A hand-wound singing bird needs a housing for its mainspring that also drives the gear train. The strip is 14 mm wide, 0.4 thick and 1,900 long, with a 3.1 mm eye at its outer end; it gives 0.6 N m, and a hand can force 1.5 N m through it once it is wound solid. The housing turns on an upright arbor, 6.96 mm at its journals and 10 mm at the spring's core. Heights count from the base plate's top: there is room from 6 to 31 mm, and a 12-leaf pinion of module 0.5 and profile shift +0.4, 31 mm from the arbor's axis, has its leaves from 19 to 25.6 mm. A separate lid, 50.85 mm across and 1.5 thick at its rim, is pressed into the lower end, and a ring cam with an 11 mm bore, 5.5 high, sits on top and must turn with the housing; its two screw holes lie opposite each other, 9 mm from the axis. We build 150 a year.

The strip's edge covers 1,900 x 0.4 = 760 mm². In a 50 mm bore round the 10 mm core that fills 40 percent, which leaves ample turns. A centre distance of 31 with 12 leaves asks for 112 teeth, with a profile shift of -0.4 to match the pinion's +0.4.

I turn the barrel from free-machining brass and hob the teeth on the same piece, so no joint lies between the drum and its teeth. The drum is 52.6 outside, just within the teeth's root of about 54.4, so the hob clears it. The teeth are 4.5 wide and lie within the pinion's length. At 1.5 N m they carry 1,500 / 28 = 54 N, roughly 60 MPa at the root.

The closed end is a 1.5 web with a boss 4 high, so the journal is 5.5 long. The ring cam slips over the boss, and two M2 threads in the web take its screws. A radial 3 mm hole at half height holds a hook for the spring's eye. The open end has a recess of 50.8 by 1.5 for the lid.

The part in FreeCAD (millimetres):

```python
"""Barrel, open end down. z = 0 is its lower end, 6 mm over the base plate's top; BARREL_Z and HOOK_Z count from the table, 25 mm under that top."""

import math
import FreeCAD as App
import Part
from FreeCAD import Vector


def sin(angle):
    return math.sin(math.radians(angle))


def cos(angle):
    return math.cos(math.radians(angle))


def polar(radius, angle, about=(0, 0)):
    return (about[0] + radius * cos(angle), about[1] + radius * sin(angle))


def bearing(a, b):
    """The direction from a to b, in degrees."""
    return math.degrees(math.atan2(b[1] - a[1], b[0] - a[0]))


def seen_from(origin, point, angle=0):
    """A point in the coordinates of a piece that stands at origin, turned by angle."""
    return polar(math.dist(origin, point), bearing(origin, point) - angle)


RUN = 0.04  # off a shaft that runs in a reamed hole
BARREL, BARREL_Z, BARREL_H = (-7, -21.5), 31, 18
DRUM_D, DRUM_BORE, GEAR_W = 52.6, 50, 4.5
WEB_T, LID_D, BOSS_D, BOSS_H = 1.5, 50.8, 11, 4
JOURNAL_D = 7
HOOK_D = 3
HOOK_Z = BARREL_Z + BARREL_H / 2
OUTER_HOOK = -80
MODULE, SHIFT, BACKLASH = 0.5, 0.4, 0.05
BARREL_TEETH = 112
TO_SECOND = -20
CROWN_CAM_SCREWS = [polar(9, angle) for angle in (30, 210)]
HEAD_ROCKER = (15.5, -33.2)
HEAD_WAY = 122
HEAD_NOSE_AT = 16.8
HEAD_NOSE = polar(HEAD_NOSE_AT, HEAD_WAY, HEAD_ROCKER)
CROWN_CAM_ANGLE = bearing(BARREL, HEAD_NOSE)


def gear(teeth, shift=0):
    """The section of an involute wheel, 20 degrees, with a tooth on +x."""
    pitch_r, pressure = MODULE * teeth / 2, math.radians(20)
    base_r, tip_r, root_r = pitch_r * math.cos(pressure), pitch_r + MODULE * (1 + shift), pitch_r - MODULE * (1.25 - shift)
    thick = MODULE * (math.pi / 2 + 2 * shift * math.tan(pressure)) - BACKLASH

    def half(r):
        at = math.acos(base_r / max(r, base_r))
        return math.degrees(thick / 2 / pitch_r + math.tan(pressure) - pressure - math.tan(at) + at)

    flank = (root_r, (root_r + tip_r) / 2, tip_r)
    edges = []
    for k in range(teeth):
        at, step = 360 * k / teeth, 360 / teeth
        for points in (
                [polar(r, at - half(r)) for r in flank],
                [polar(tip_r, at + side * half(tip_r)) for side in (-1, 0, 1)],
                [polar(r, at + half(r)) for r in flank[::-1]],
                [polar(root_r, at + a) for a in (half(root_r), step / 2, step - half(root_r))]):
            edges.append(Part.Arc(*[Vector(x, y, 0) for x, y in points]).toShape())
    return Part.Face(Part.Wire(edges))


BARREL_TAPS = [seen_from((0, 0), place, TO_SECOND - CROWN_CAM_ANGLE) for place in CROWN_CAM_SCREWS]

# Drum and boss, chamfered at the two ends
barrel = Part.makeCylinder(DRUM_D / 2, BARREL_H)
barrel = barrel.fuse(Part.makeCylinder((BOSS_D - RUN) / 2, BOSS_H, Vector(0, 0, BARREL_H))).removeSplitter()
ends = [e for e in barrel.Edges
        if abs(e.CenterOfMass.z) < 0.01 or abs(e.CenterOfMass.z - BARREL_H - BOSS_H) < 0.01]
barrel = barrel.makeChamfer(0.2, ends)

for d, depth in ((LID_D, WEB_T), (DRUM_BORE, BARREL_H - WEB_T), (JOURNAL_D, BARREL_H + BOSS_H)):
    barrel = barrel.cut(Part.makeCylinder(d / 2, depth))

# Hook hole, through the drum's wall
hook_x, hook_y = polar(DRUM_D / 2 + 1, OUTER_HOOK - TO_SECOND)
inward = Vector(*polar(-1, OUTER_HOOK - TO_SECOND), 0)
barrel = barrel.cut(Part.makeCylinder(HOOK_D / 2, 4, Vector(hook_x, hook_y, HOOK_Z - BARREL_Z), inward))

for x, y in BARREL_TAPS:
    barrel = barrel.cut(Part.makeCylinder(1, WEB_T, Vector(x, y, BARREL_H - WEB_T)))

# Toothed ring, flush with the top of the web
ring = gear(BARREL_TEETH, -SHIFT).extrude(Vector(0, 0, GEAR_W))
ring = ring.cut(Part.makeCylinder((DRUM_D - 1) / 2, GEAR_W))
ring.translate(Vector(0, 0, BARREL_H - GEAR_W))

result = barrel.fuse(ring).removeSplitter()
Part.show(result)
```
